- Passes the force of a pressure spring to the end of a hand-latched lever. It slides on a rod and rubs over the lever's aluminium cam each time the latch is worked.
- Datum: the rod's hinge pin, distances along the rod. The rod is 8 mm thick up to a shoulder at 27 mm, then 6 mm.
- The lever's seat is at 28.5 mm, a flat face with an 8.6 mm slot for the rod.
- Spring: 18 mm outside, 2.8 mm wire, 52 mm free length, about 28 mm solid, 22 N/mm. It must never go solid.
- The far end of the spring rests on a 22 mm flange in a hand knob, at 86 mm as normally set. The knob's skirt has a 25.4 mm bore and starts at 60 mm.
- Load: 140 N as set, about 420 N at most.
- Lever and rod are at welding voltage, with the operator's hand close by.
- 200 a year, no greasing.

It rubs on aluminium without grease and sits beside a hand near live metal. Acetal answers both, and at this volume it is turned from bar.

The outside is 25 mm, so it slides inside the knob's skirt and hides the spring. The 19 mm bore leaves the spring half a millimetre all round.

The floor is 12 mm thick, much more than strength needs. Its 6.2 mm hole is the only guide on the rod, and that length keeps the sleeve from cocking as it climbs the cam. At 420 N the seat, less the slot, carries about 1.5 MPa.

The bore is 33 mm deep. When the knob is screwed fully in, its flange meets the sleeve's rim and stops the spring at 33 mm. That is 5 mm before it goes solid, and gives (52 - 33) x 22, about 420 N.

A 1 mm chamfer on the seat end helps it onto the cam.

The model, in build123d:

```python
"""Spring sleeve. Z = 0 is its seat end, 28.5 mm from the rod's hinge pin when latched; Z runs toward the knob."""

from build123d import *

LEAD = 0.5
CLOSE = {4: 4.1, 6: 6.2}  # close clearance holes
SLEEVE, SLEEVE_BORE, SLEEVE_FLOOR = (25, 45), 19, 12  # the floor guides the sleeve on the rod


def section(*corners):
    """Half section about Z through corners (diameter, z); a third number chamfers that corner."""
    points = []
    for before, corner, after in zip(corners[-1:] + corners[:-1], corners, corners[1:] + corners[:1]):
        a, here, b = (Vector(c[0] / 2, c[1]) for c in (before, corner, after))
        points += [here + (other - here).normalized() * corner[2] for other in (a, b)] if corner[2:] else [here]
    with BuildSketch(Plane.XZ) as sketch:
        Polygon(*points, align=None)
    return sketch.sketch


d, length = SLEEVE
with BuildPart() as part:
    revolve(section((CLOSE[6], 0), (d, 0, 1), (d, length, LEAD), (SLEEVE_BORE, length, LEAD), (SLEEVE_BORE, SLEEVE_FLOOR), (CLOSE[6], SLEEVE_FLOOR)), Axis.Z)

result = part.part
```
